A NEMA 17 stepper turns a vertical lead screw through a small coupling. This part hangs the motor on the lift's upright, in line with the screw.

Use the screw's axis and the motor's mounting face as datums. The motor hangs below that face. It has a 22 mm pilot and four M3 threads on a 31 mm square, 4.5 mm deep, and its body is 42.3 mm square. The coupling begins 12 mm above the face.

The upright's flat face is 28.5 mm from the axis. At 5 mm above the motor's face it offers two holes for M5 screws from behind, 9 mm to each side, and two 4 mm dowels that stand out 6 mm, 19 mm to each side.

The loads are small: 0.37 kg of motor and 0.12 N m of torque, since the screw's thrust is taken elsewhere. Alignment is what counts. 300 a year, indoors.

The motor's shaft must line up with a screw that has its own bearings, so pilot bore and dowel holes are machined from the face that meets the upright. That makes it a milled block of 6061-T6 bar, 50 x 50 x 10 mm.

Ten millimetres fits below the coupling with 2 mm to spare and leaves 2.5 mm of metal above and below the M5 threads. An M3 x 14 screw then reaches 4 mm into the motor's 4.5 mm threads.

The 22 mm bore centres the motor and is chamfered at its mouth. Four 3.4 mm holes take the motor's screws.

Of the two dowels, one enters a reamed 4 mm hole. The other enters a slot, 5 x 4.03 mm, that points at the first. The slot still fixes the height but lets the distance between the dowels vary. Both are 8 mm deep, so the dowels don't bottom.

The model, in build123d:

```python
"""Motor bracket."""

from build123d import *

MAST_X = 110
SLIDER_H = 16
CARRIAGE = (25, 106, 40)
SCREW_X = MAST_X - SLIDER_H - CARRIAGE[0] / 2
DOWEL = 4
DOWEL_PILOT = 3.8
DOWEL_HOLE = 8
BLOCK_DOWELS = 48
MOTOR_DOWELS = 38
DOWEL_SLOT = (5, 4.03)  # of two dowels, one stands in a reamed hole and one in a slot that points at it
BLOCK_H = 16
MOTOR_HOLES, MOTOR_PILOT, MOTOR_BRACKET_T, MOTOR_BRACKET_W, MOTOR_BRACKET_NOSE, MOTOR_BOLTS = 31, 22, 10, 50, 21.5, 18  # NEMA 17
PITCH = {2: 0.4, 3: 0.5, 4: 0.7, 5: 0.8, 6: 1, 10: 1.5, 12: 1.75}
CLEAR = {2: 2.4, 3: 3.4, 4: 4.5, 5: 5.5, 6: 6.6, 10: 11, 12: 13.5}


def grid(across_x, across_y, at=(0, 0)):
    return [(at[0] + i * across_x / 2, at[1] + j * across_y / 2) for i in (-1, 1) for j in (-1, 1)]


UP, DOWN = (Align.CENTER, Align.CENTER, Align.MIN), (Align.CENTER, Align.CENTER, Align.MAX)


def facing(point, way):
    """The place of a screw head or a hole's mouth that looks along way."""
    return Plane(point, z_dir=way).location


def tapped(size, depth):
    """Blind tapped holes at the current places, drilled three pitches deeper."""
    Cylinder(size / 2, depth, align=DOWN, mode=Mode.SUBTRACT)
    Cylinder((size - PITCH[size]) / 2, depth + 3 * PITCH[size], align=DOWN, mode=Mode.SUBTRACT)


def reamed(depth):
    """Blind dowel holes at the current places, drilled 2 deeper."""
    Cylinder(DOWEL / 2, depth, align=DOWN, mode=Mode.SUBTRACT)
    Cylinder(DOWEL_PILOT / 2, depth + 2, align=DOWN, mode=Mode.SUBTRACT)


def dowel_slot():
    """The outline of a slot for the second dowel of a pair that lies along Y."""
    with BuildSketch() as sketch:
        SlotOverall(*DOWEL_SLOT, rotation=90)
    return sketch.sketch


MAST_REACH = MAST_X - SCREW_X
BRACKET_TAP = 12
BLOCK_SLOT, MOTOR_SLOT = (Plane((MAST_REACH, apart / 2, high / 2), x_dir=(0, 0, -1), z_dir=(1, 0, 0)) for apart, high in ((BLOCK_DOWELS, BLOCK_H), (MOTOR_DOWELS, MOTOR_BRACKET_T)))

with BuildPart() as part:
    with Locations((-MOTOR_BRACKET_NOSE, 0, 0)):
        Box(MOTOR_BRACKET_NOSE + MAST_REACH, MOTOR_BRACKET_W, MOTOR_BRACKET_T, align=(Align.MIN, Align.CENTER, Align.MIN))
    Hole(MOTOR_PILOT / 2)
    Cone(MOTOR_PILOT / 2 + 0.5, MOTOR_PILOT / 2, 0.5, align=UP, mode=Mode.SUBTRACT)
    with Locations(*grid(MOTOR_HOLES, MOTOR_HOLES)):
        Hole(CLEAR[3] / 2)
    with Locations(*[facing((MAST_REACH, j * MOTOR_BOLTS / 2, MOTOR_BRACKET_T / 2), (1, 0, 0)) for j in (-1, 1)]):
        tapped(5, BRACKET_TAP)
    with Locations(facing((MAST_REACH, -MOTOR_DOWELS / 2, MOTOR_BRACKET_T / 2), (1, 0, 0))):
        reamed(DOWEL_HOLE)
    extrude(MOTOR_SLOT * dowel_slot(), -DOWEL_HOLE, mode=Mode.SUBTRACT)

result = part.part
```
